- Closes the bottom and the back of a mower's control box and carries its batteries.
- Datum: x forward from the frame's rear face, y from the centre, z up from the frame members that the box stands on.
- Supports: a flange at x 0 to 30 and a beam at x 100 to 130.
- Batteries: 7.6 kg in all, at x 5 to 103 and y ±151, 95 high. A strap over them needs an M6 thread at x 54, y ±174; its feet end at y ±186.
- Front and end walls: one bent sheet, y ±265, front face at x 158, corners of radius 3 outside.
- Lid: its underside is at z 193 at the rear. It covers the back from outside and needs M5 threads at y ±175, z 163.
- Frame posts stand at y ±270.
- Electronics hang inside the front wall, the lowest at z 11.
- Rain and condensation get in; slopes to 45 degrees.
- 500 a year.

Floor and back are one sheet with a single bend, so no seam runs under the batteries' rear edge, where they push when the machine climbs. 1.5 mm DC01 is enough, because the flange and the beam carry the floor on both sides of the batteries' centre.

The sheet is 530 mm wide and 156.5 mm deep, with a back 190 mm high that stops 3 mm under the lid. The floor's front corners are rounded to 3 mm, to follow the bent wall that stands on it.

Sheet this thin holds no useful thread, so the strap and the lid get clinch nuts, in holes of 8.7 and 6.4 mm. Four 6 mm drains lie at y ±225, outside the batteries and the strap's feet. Two are at x 45.5, ahead of the frame's flange, which would block them. Alone they wouldn't empty the box when the mower points downhill: water would gather against the front wall, 108 mm ahead of them, where the electronics start 9.5 mm above the floor. So the other two are at x 145, between the beam and the front wall; with the nose down at 45 degrees water rises 8.5 mm up that wall at most.

It is laser-cut and folded, which needs no tool of its own, then welded in and powder-coated. The nuts' threads are masked.

The model, in CadQuery:

```python
"""Box floor. The floor and the rear wall. The origin is the whole mower's; the brief's datum lies at x -460, z 357."""

from math import cos, radians, tan
import cadquery as cq

RIGHT, LEFT = -1, 1
SIDES = (RIGHT, LEFT)
EDGE_BREAK = 0.3  # on the cut edges, which are brushed in the flat
CLINCH_HOLE = {5: 6.4, 6: 8.7}
PLATE_T = 4
BEAM_Z = 361
APRON_FLANGE = 30
BOX_T, BOX_Y, BOX_FRONT, BOX_REAR = 1.5, 265, -302, -458.5
BOX_Z = BEAM_Z - PLATE_T
LID_Z = 588
LID_SLOPE = 13
LID_SCREW_Y, LID_SCREW_Z = 175, (574, 520)
BATTERY_X = -406
STRAP_BOLT_Y = 174


def lid_z(x, under=0):
    return LID_Z - (BOX_FRONT + BOX_T - x) * tan(radians(LID_SLOPE)) - under / cos(radians(LID_SLOPE))


BOX_FLOOR = BOX_Z + BOX_T
wall_top = lid_z(BOX_REAR, BOX_T) - 3
bend = 2 * BOX_T  # outside radius

part = (
    cq.Workplane("XZ")
    .moveTo(BOX_REAR, wall_top)
    .lineTo(BOX_REAR, BOX_Z + bend)
    .tangentArcPoint((BOX_REAR + bend, BOX_Z), relative=False)
    .lineTo(BOX_FRONT, BOX_Z)
    .lineTo(BOX_FRONT, BOX_FLOOR)
    .lineTo(BOX_REAR + bend, BOX_FLOOR)
    .tangentArcPoint((BOX_REAR + BOX_T, BOX_Z + bend), relative=False)
    .lineTo(BOX_REAR + BOX_T, wall_top)
    .close()
    .extrude(BOX_Y, both=True)
    .faces(">X").edges("|Z").fillet(2 * BOX_T)
)

# the long edges of the cut faces, not those across the sheet; round holes keep theirs
part = (
    part.faces("<Y or >Y or >X or >Z")
    .edges()
    .filter(lambda e: e.Length() > 1.1 * BOX_T)
    .chamfer(EDGE_BREAK)
)

part = (
    part.copyWorkplane(cq.Workplane("YZ", origin=(BOX_REAR + BOX_T, 0, 0)))
    .pushPoints([(s * LID_SCREW_Y, LID_SCREW_Z[1]) for s in SIDES])
    .hole(CLINCH_HOLE[5], BOX_T)
)
part = (
    part.copyWorkplane(cq.Workplane("XY", origin=(0, 0, BOX_FLOOR)))
    .pushPoints([(BATTERY_X, s * STRAP_BOLT_Y) for s in SIDES])
    .hole(CLINCH_HOLE[6], BOX_T)
)
part = (
    part.copyWorkplane(cq.Workplane("XY", origin=(0, 0, BOX_FLOOR)))
    .pushPoints([(x, s * (BOX_Y - 40)) for x in (BOX_REAR + 14 + APRON_FLANGE, BOX_FRONT - 13) for s in SIDES])
    .hole(6, BOX_T)  # drains; the front pair keeps water below the electronics when the nose points down
)

result = part
```
